We need the left end cap for a sheet-steel instrument case. It closes the open end of a folded cover and is what people grip when they carry the 5 kg instrument, so it must have no sharp edge.

The cover is 1.5 mm steel. Its outer outline, in mm from the front lower corner (back, up), is 0,0; 0,29; 97,57; 103,78; 250,78; 250,0. Outside corner radii are 3.5 mm; the inward corner at 97,57 has 2 mm. The cap welds to the cover's end along the front, slope, step and top, and along 16 mm flanges at the front underside and upper rear. The joint is dressed flush and painted.

The cap may stand out up to 20 mm from the cover's end. Saline may run down it. Quantity: 1,000 a year.

A rounded edge that follows six corners, one of them inward, cannot be folded on a brake. The cheek is therefore a laser-cut blank of 1.2 mm DC01, pressed into a shallow tray. The same steel as the cover welds and paints with it.

The tray is 5 mm deep. Its outer edge has a 3 mm radius for the hands, which leaves 2 mm of upright rim to butt against the cover's end. The rim follows the cover's outline and its corner radii, so the seam can be dressed flush. At the five outward corners the rim's edge is squeezed to about half its length, which a draw this shallow allows. At the inward corner the rim's edge would have to stretch by about 3.5 mm and could tear. The blank is therefore notched there, through the 2 mm of upright rim and 1.5 mm further up into the rounded edge, with a rounded root. What is left of the edge then stretches by about 18%, and DC01 bears 28%. The gap, some 3 mm wide, is filled over a copper backing when the seam is welded, and dressed to the edge's radius. The model below still lacks this notch.

A panel 0.6 mm deep, 11 mm in from the outline, is pressed into the face. Its sides slope, so it comes off the tool.

Beyond the cover's two flanges the rim is not welded. Some 234 mm of its edge underneath and 62 mm at the rear stay free, just where fingers lift the case, and square-cut they would be sharp. Both corners of this free edge are therefore rounded to 0.5 mm before painting, which leaves 0.2 mm of flat between them. Where the rim is welded, its edge stays square to butt against the cover.

The part in FreeCAD (millimetres):

```python
"""Left cheek, seen from outside: x runs to the front, y up and z outward from the cover's end.

The cover's front lower corner is at (125, 7, 0).
"""

import FreeCAD as App
import Part
from FreeCAD import Vector
from math import radians, sin, tan

CASE_D = 250
CASE_H = 78
FOOT_H = 6
BASE_T = 1
COVER_T, COVER_R = 1.5, 2
COVER_FLANGE = 16
LIP_H, CONSOLE_RUN, CONSOLE_ANGLE, STEP_LEAN = 29, 97, 16, 15
CHEEK_T, CHEEK_DEPTH, CHEEK_R = 1.2, 5, 3
EDGE_R = 0.5  # on both corners of the rim's free edge
PANEL_MARGIN, PANEL_DEPTH, PANEL_R, PANEL_SLOPE = 11, 0.6, 4, 60
FRONT, REAR = -CASE_D / 2, CASE_D / 2
BASE_TOP = FOOT_H + BASE_T
LIP_Z, DECK_Z = BASE_TOP + LIP_H, BASE_TOP + CASE_H
STEP_Y, STEP_Z = FRONT + CONSOLE_RUN, LIP_Z + CONSOLE_RUN * tan(radians(CONSOLE_ANGLE))
DECK_Y = STEP_Y + (DECK_Z - STEP_Z) * tan(radians(STEP_LEAN))
SIDE = [(FRONT, BASE_TOP), (REAR, BASE_TOP), (REAR, DECK_Z), (DECK_Y, DECK_Z), (STEP_Y, STEP_Z), (FRONT, LIP_Z)]


def rounded_side(inset, radii, z):
    """The side's polygon, moved inwards by inset, with a radius for each corner."""
    points = [Vector(x, y, z) for x, y in SIDE]
    count = len(points)
    arcs = []
    for i, point in enumerate(points):
        back = (points[i - 1] - point).normalize()
        ahead = (points[(i + 1) % count] - point).normalize()
        # the cross product is negative at the inward corner of the step
        corner = point + (back + ahead) * (inset / ahead.cross(back).z)
        half = back.getAngle(ahead) / 2
        reach = radii[i] / tan(half)
        middle = (back + ahead).normalize() * (radii[i] / sin(half) - radii[i])
        arcs.append((corner + back * reach, corner + middle, corner + ahead * reach))
    edges = []
    for i, arc in enumerate(arcs):
        edges.append(Part.Arc(*arc).toShape())
        edges.append(Part.LineSegment(arc[2], arcs[(i + 1) % count][0]).toShape())
    return Part.Wire(edges)


def side_outline(inset=0, z=0):
    radii = [COVER_R + inset if corner == (STEP_Y, STEP_Z) else COVER_R + COVER_T - inset for corner in SIDE]
    return rounded_side(inset, radii, z)


def side_panel(inset=0, z=0):
    return rounded_side(PANEL_MARGIN + inset, [PANEL_R - inset] * len(SIDE), z)


def cheek_form(skin=0, beyond=0):
    """The solid under the cheek's outer face, or under a face that lies skin below it."""
    top = CHEEK_DEPTH - skin
    form = Part.Face(side_outline(skin, -beyond)).extrude(Vector(0, 0, top + beyond))
    form = form.makeFillet(CHEEK_R - skin, [e for e in form.Edges if abs(e.CenterOfMass.z - top) < 1e-4])
    shift = -skin * tan(radians(90 - PANEL_SLOPE) / 2)
    run = PANEL_DEPTH * tan(radians(PANEL_SLOPE))
    panel = Part.makeLoft([side_panel(shift, top), side_panel(shift + run, top - PANEL_DEPTH)], True, True)
    return form.cut(panel)


def free_edge():
    """Covers the rim where the cover has no flange to weld it to: underneath and at the rear."""
    under = Part.makeBox(CASE_D, 2 * COVER_T, 2 * EDGE_R, Vector(FRONT + COVER_FLANGE, BASE_TOP - 1, 0))
    rear = Part.makeBox(
        COVER_FLANGE, CASE_H, 2 * EDGE_R, Vector(REAR + 1 - COVER_FLANGE, DECK_Z - COVER_FLANGE - CASE_H, 0)
    )
    return under.fuse(rear).removeSplitter()


def make_right_cheek():
    """The rim's edge is rounded where it stays free, and square where it is welded."""
    cheek = cheek_form().cut(cheek_form(CHEEK_T, 1))
    free = free_edge()
    rim = cheek.makeFillet(EDGE_R, [e for e in cheek.Edges if abs(e.CenterOfMass.z) < 1e-4])
    rim = rim.common(free)
    return cheek.cut(free).fuse(rim).removeSplitter()


cheek = make_right_cheek().mirror(Vector(0, 0, 0), Vector(1, 0, 0))

result = cheek
Part.show(result)
```
